- This pinion turns the base axis of a teaching robot. A belt wheel drives it, and it drives a large gear.
- Datum: top face of the lower support plate, heights upward. The upper support is 40 mm above.
- Fixed axle Ø11.95 between the supports. Two flanged bushes run on it: 12 bore, 14 outside, 12 long, flange Ø20 × 1.
- Belt wheel: bore 20, 11 wide, from 6 to 17 mm. It must never slip.
- Driven gear: module 1.5, 20° pressure angle, 96 teeth, centre 85.5 mm away, face from 20.8 to 31.8 mm.
- Torque 2.4 N m at most, both ways, slow and intermittent.
- Backlash of the pair about 0.08 mm.
- 60 a year, indoor use.

Centre distance and module fix the tooth count: 2 × 85.5 / 1.5 − 96 = 18, just above the 17 at which a 20° tooth starts to be undercut.

Turned and hobbed C45 with black oxide suits the small gear, whose teeth mesh most often. The tooth force is 2.4 / 0.0135 = 178 N. The teeth are 15 mm long, so they overlap the 11 mm gear by about 2 mm at each side and height errors do no harm.

The necks beside the teeth are Ø23, just under the Ø23.25 root, so the hob runs out freely. Below them a Ø20.06 knurled seat grips the belt wheel, and its shoulder sets the wheel's height.

A 14 mm bore takes both bushes and leaves 4.6 mm under the tooth roots. The body is 37.6 mm long. With two 1 mm flanges this leaves 0.2 mm of float at each end.

The part in FreeCAD (millimetres):

```python
"""Base pinion. z = 0 is its lower end, 1.2 mm above the top face of the lower support plate."""

import math
import FreeCAD as App
import Part
from FreeCAD import Vector

PLATE = 3
PLAY = 0.2
LEAD_IN = 0.5
DECK_Z = 182
MODULE = 1.5
PINION_TEETH = 18
BACKLASH = 0.04
PINION_W = 15
MOTOR_PLATE_Z = 139
PILLAR_L = DECK_Z - PLATE - MOTOR_PLATE_Z
FIRST_W = 11
PULLEY_START = 2
PULLEY_HUB = 6
FIRST_FROM_MOTOR = PULLEY_START + PULLEY_HUB + 1 + FIRST_W / 2
SLEEVE_D = 23
SLEEVE_SEAT = 20
SEAT_GRIP = 0.06
LINER = (12, 14, 12, 20, 1)  # flanged composite bush: bore, outside, length, flange, its thickness


def polar(radius, degrees):
    return Vector(radius * math.cos(math.radians(degrees)), radius * math.sin(math.radians(degrees)), 0)


def half_tooth(teeth, radius):
    """Half the angle that an involute tooth of 20 degrees takes up at a radius."""
    involute = lambda a: math.tan(a) - a
    pitch, pressure = MODULE * teeth / 2, math.radians(20)
    return (math.pi * MODULE / 2 - BACKLASH) / (2 * pitch) + involute(pressure) - involute(math.acos(min(1, pitch * math.cos(pressure) / radius)))


def gear_outline(teeth):
    pitch = MODULE * teeth / 2
    root, tip = pitch - 1.25 * MODULE, pitch + MODULE
    start = max(root, pitch * math.cos(math.radians(20)))
    point = lambda k, radius, side: polar(radius, k * 360 / teeth + side * math.degrees(half_tooth(teeth, radius)))
    edges = []
    for k in range(teeth):
        if start > root:
            edges.append(Part.LineSegment(point(k, root, -1), point(k, start, -1)).toShape())
        edges.append(Part.Arc(*[point(k, radius, -1) for radius in (start, pitch, tip)]).toShape())
        edges.append(Part.Arc(point(k, tip, -1), point(k, tip, 0), point(k, tip, 1)).toShape())
        edges.append(Part.Arc(*[point(k, radius, 1) for radius in (tip, pitch, start)]).toShape())
        if start > root:
            edges.append(Part.LineSegment(point(k, start, 1), point(k, root, 1)).toShape())
        edges.append(Part.Arc(point(k, root, 1), point(k + 0.5, root, 0), point(k + 1, root, -1)).toShape())
    return Part.Face(Part.Wire(edges))


PINION_L = PILLAR_L - 2 * (PLAY + LINER[4])
PINION_FROM = MOTOR_PLATE_Z + PLATE + PLAY + LINER[4]
PINION_SEAT = MOTOR_PLATE_Z + FIRST_FROM_MOTOR + FIRST_W / 2 - PINION_FROM
PINION_TEETH_FROM = PINION_SEAT + 2

bore, seat, neck = LINER[1] / 2, (SLEEVE_SEAT + SEAT_GRIP) / 2, SLEEVE_D / 2
pinion = Part.makeCylinder(seat, PINION_SEAT)
pinion = pinion.fuse(Part.makeCylinder(neck, PINION_L - PINION_SEAT, Vector(0, 0, PINION_SEAT)))
teeth = gear_outline(PINION_TEETH).extrude(Vector(0, 0, PINION_W))
pinion = pinion.fuse(teeth.translated(Vector(0, 0, PINION_TEETH_FROM))).removeSplitter()
pinion = pinion.cut(Part.makeCylinder(bore, PINION_L))

# lead-in chamfers, inside and outside at both ends
ends = [e for e in pinion.Edges if e.CenterOfMass.z < 1e-4 or e.CenterOfMass.z > PINION_L - 1e-4]
pinion = pinion.makeChamfer(LEAD_IN, ends)

result = pinion
Part.show(result)
```
